The vacuum line clamps to a scroll pump at this fitting, which screws into the top of the pump's cast frame. Heights in mm from the frame's seat face, up positive.
- Top end: KF16 to ISO 2861, with rim 30 x 3, back taper 15 degrees and recess 17.2 x 2.5. A standard clamp must close round it.
- Frame: M20 x 1.5, threaded to 16 deep; counterbore 25.2 x 1.5 for an O-ring 21 x 2; spot face 31 in diameter, 1.5 below the frame's top.
- A filter disc, 0.5 thick and 16.1 across its teeth, is pressed in from above and must rest on a stop.
- Tightened with an open spanner.
- Vacuum inside: no coating that gives off gas.
- 5,000 a year.

Everything but the spanner grip is round, so the fitting is turned from 6061-T6 bar and left bare, which keeps the vacuum side clean.

It stands 16 mm high: a 5.5 mm base, 7.5 mm for the clamp and the 3 mm rim. The neck between them is 20 mm. Two flats, 27 mm apart, are milled on the base. About 4 mm of them stands above the frame for the spanner, and they still cover the 25.2 mm counterbore all round.

Below the seat, a 20 mm spigot 1.5 mm long forms the groove's inner wall. The relief behind it is 17.8 mm in diameter and lets the thread run out. With a 14 mm bore, 1.9 mm of wall remains there. Above, the bore widens to 16 mm, and the step 6 mm below the top is the filter's stop.

The model, in build123d:

```python
"""Inlet fitting."""

import math
from build123d import *

SHAFT_H = 94


def slope(angle):
    return math.tan(math.radians(angle))


GLAND_DEEP = 1.5
INLET_Y = 71
INLET_TOP = 181 - SHAFT_H
INLET_THREAD = 20
KF_H = INLET_TOP - INLET_Y  # KF16, ISO 2861: rim 30 x 3, back 15 degrees, recess 17.2 x 2.5
KF_D, KF_NECK, KF_BASE, KF_FLATS, SCREEN_Z = 30, 20, 5.5, 27, KF_H - 6
KF_WAIST = [(KF_D, KF_BASE), (KF_NECK, KF_BASE), (KF_NECK, KF_H - 3 - (KF_D - KF_NECK) / 2 * slope(15)), (KF_D, KF_H - 3)]
INLET_BORE = [(17.2, KF_H), (17.2, KF_H - 2.5), (16, KF_H - 2.5), (16, SCREEN_Z), (14, SCREEN_Z)]
INLET_L = 13


def turned(outline, mode=Mode.ADD):
    with BuildSketch(Plane.XZ) as half:
        Polygon(*[(d / 2, z) for d, z in outline], align=None)
    revolve(half.sketch, Axis.Z, mode=mode)


root, bore = INLET_THREAD - 2.2, INLET_BORE[-1][0]
with BuildPart() as fitting:
    turned([(bore, -INLET_L), (INLET_THREAD - 2, -INLET_L), (INLET_THREAD, 1 - INLET_L), (INLET_THREAD, -4.5), (root, -4.5),
            (root, -GLAND_DEEP), (INLET_THREAD, -GLAND_DEEP), (INLET_THREAD, 0), (KF_D, 0), *KF_WAIST, (KF_D, KF_H), *INLET_BORE])
    with Locations((0, KF_FLATS / 2 + 2), (0, -KF_FLATS / 2 - 2)):  # spanner flats
        Box(KF_D, 4, 2 * KF_BASE, mode=Mode.SUBTRACT)

result = fitting.part
```
